- Left guard plate beside a quadcopter's flight camera; it also carries the camera by a soft insert.
- Datum: frame centre on the floor. Its inner face is 11.5 mm to the left.
- Front foot: on the body at height 18.5, M2 screw from below, 80 mm ahead and 12.1 mm left.
- Rear foot: on a plate at height 35.5, M2 screw from below, 34.6 mm ahead and 12.1 mm left.
- A cross rod ends on it 65.5 mm ahead, 46.5 mm up, with an M2 screw.
- The camera pivots 59.2 mm ahead, 30.7 mm up. Its lens sweeps 16.1 mm round that point and must stay protected.
- A propeller of 38 mm radius turns 46.5 mm ahead and 46.5 mm left, up to height 21.5.
- 100 N rearward on its top, 48 mm up.
- Make 1,000 a year.

The front edge comes first. It runs in a straight line 17.0 mm from the camera's pivot, so the lens, which sweeps 16.1 mm, stays 0.9 mm behind it at any tilt. Over the propeller the lower edge stays at 22.2 mm or higher, only 0.7 mm above the blades. Thrust bends them upward, so this gap is to be tested at full thrust.

I mill it from 6061 aluminium, 2.5 mm thick, with a large window that takes the soft insert and saves mass. An M2 thread needs more than 2.5 mm, so both feet are thickened inward by 1.3 mm. The screw then sits in the middle of 3.8 mm, with 0.9 mm on each side.

If the front foot took all of a 100 N hit at 48.1 mm height, its screw would be pulled with 100 × 29.6 / 45.4 = 65 N, which M2 takes easily. The thin rails round the window are to be tested. The outer edges are bevelled, with a wider facet along the top where knocks land.

The part in CadQuery (millimetres):

```python
"""Cheek left. It lies flat: x is the way to the rear and y the height, both from the brief's datum; z = 0 is the inner face, and +z points to the left."""

import cadquery as cq

POST_L = 23
M2 = 2
M2_CLEAR = 2.2
M2_CORE = 1.6
RIM_Z = 8
DUCT_Z = 18.5
BOTTOM_T, TOP_T = 1.5, 3
BAY_Z = RIM_Z + BOTTOM_T
DECK_Z = BAY_Z + POST_L
TOP_Z = DECK_Z + TOP_T
NOSE_SCREW = (12.1, -80)
CHEEK_SCREW = (NOSE_SCREW[0], -34.6)
CAGE_HALF, CHEEK_T, CHEEK_LUG_T = POST_L / 2, 2.5, 1.3
CHEEK_BEVEL, APEX_BEVEL, CHEEK_RECESS = 0.5, 1.2, 1
LUG_H = 3
SPACER = (-65.5, 46.5)
SPACER_SINK_D, SPACER_SINK_H = 4, 0.6
APEX = [(-62.8, 50.7), (-69.6, 48.1)]
CHEEK = [(-82.4, DUCT_Z, 0.6), (-76.8, DUCT_Z, 0.6), (-73.6, 22.4, 2), (-56.6, 22.2, 3), (-50.3, 34, 3), (-45, 35, 3),
         (-40.5, TOP_Z, 2), (-32.2, TOP_Z, 0.6), (-32.2, TOP_Z + LUG_H, 0.6), (-38.5, TOP_Z + LUG_H, 2), (-61.4, 48.1, 1.1),
         (*APEX[0], 0.6), (*APEX[1], 0.6), (-82.4, 21.8, 1)]
CHEEK_WINDOW = [(-73.6, 28.3, 1.1), (-71.8, 25.4, 1.1), (-57.6, 25.2, 1.5), (-53, 35, 1.1), (-46.8, 37.8, 0.85),
                (-62, 44, 1.1), (-66.6, 43.2, 1.1)]
CHEEK_OPENING = [*CHEEK_WINDOW[:2], (-65, 25.3, 3), (-56, 28.6, 1.5), *CHEEK_WINDOW[3:]]
FOOT_LUG = [(-84, 17), (-77, 17), (-77, 24.5, 1), (-84, 24.5)]
REAR_LUG = [(-44, 33), (-30, 33), (-30, 44), (-44, 44)]
FOOT_THREAD, FOOT_DRILL = 3.7, 4.4


def outline(corners):
    """A polygon whose corners are (x, y) or (x, y, radius)."""
    points = [c[:2] for c in corners]
    sketch = cq.Sketch().polygon([*points, points[0]])
    for x, y, radius in (c for c in corners if len(c) == 3 and c[2]):
        sketch = sketch.vertices(cq.NearestToPointSelector((x, y, 0))).fillet(radius).reset()
    return sketch


def prism(sketch, z0, z1):
    return cq.Workplane("XY", origin=(0, 0, z0)).placeSketch(sketch).extrude(z1 - z0)


def cheek_lugs():
    lugs = prism(outline(FOOT_LUG), -CHEEK_LUG_T, 0).union(prism(outline(REAR_LUG), -CHEEK_LUG_T, 0))
    return prism(outline(CHEEK), -CHEEK_LUG_T, 0).intersect(lugs)


def bore(x, y, diameter, depth):
    """A cylinder that goes up the height from (x, y), in the line of the cheek's screws."""
    return cq.Workplane("XZ", origin=(x, y, CHEEK_HOLE_Z)).circle(diameter / 2).extrude(-depth)


CHEEK_HOLE_Z = NOSE_SCREW[0] - CAGE_HALF

cheek = (
    prism(outline(CHEEK), 0, CHEEK_T)
    .cut(prism(outline(CHEEK_OPENING), 0, CHEEK_T))
    .cut(prism(outline(CHEEK_WINDOW), CHEEK_T - CHEEK_RECESS, CHEEK_T))
    .faces(">Z").edges().chamfer(CHEEK_BEVEL)
    .union(cheek_lugs())
)

# a wide facet along the apex
along = (cq.Vector(*APEX[1]) - cq.Vector(*APEX[0])).normalized()
facet = (
    cq.Workplane(cq.Plane(origin=(*APEX[0], CHEEK_T), xDir=(-along.y, along.x, 0), normal=along))
    .polyline([(APEX_BEVEL, 0), (-1, 0), (-1, -APEX_BEVEL - 1)]).close()
    .extrude(POST_L / 2, both=True)
)
cheek = cheek.cut(facet)

cheek = (
    cheek.copyWorkplane(cq.Workplane("XY", origin=(0, 0, CHEEK_T)))
    .pushPoints([SPACER])
    .cboreHole(M2_CLEAR, SPACER_SINK_D, SPACER_SINK_H)
)
cheek = (
    cheek.cut(bore(NOSE_SCREW[1], DUCT_Z, M2, FOOT_THREAD))
    .cut(bore(NOSE_SCREW[1], DUCT_Z, M2_CORE, FOOT_DRILL))
    .cut(bore(CHEEK_SCREW[1], TOP_Z, M2, LUG_H))
)

result = cheek
```
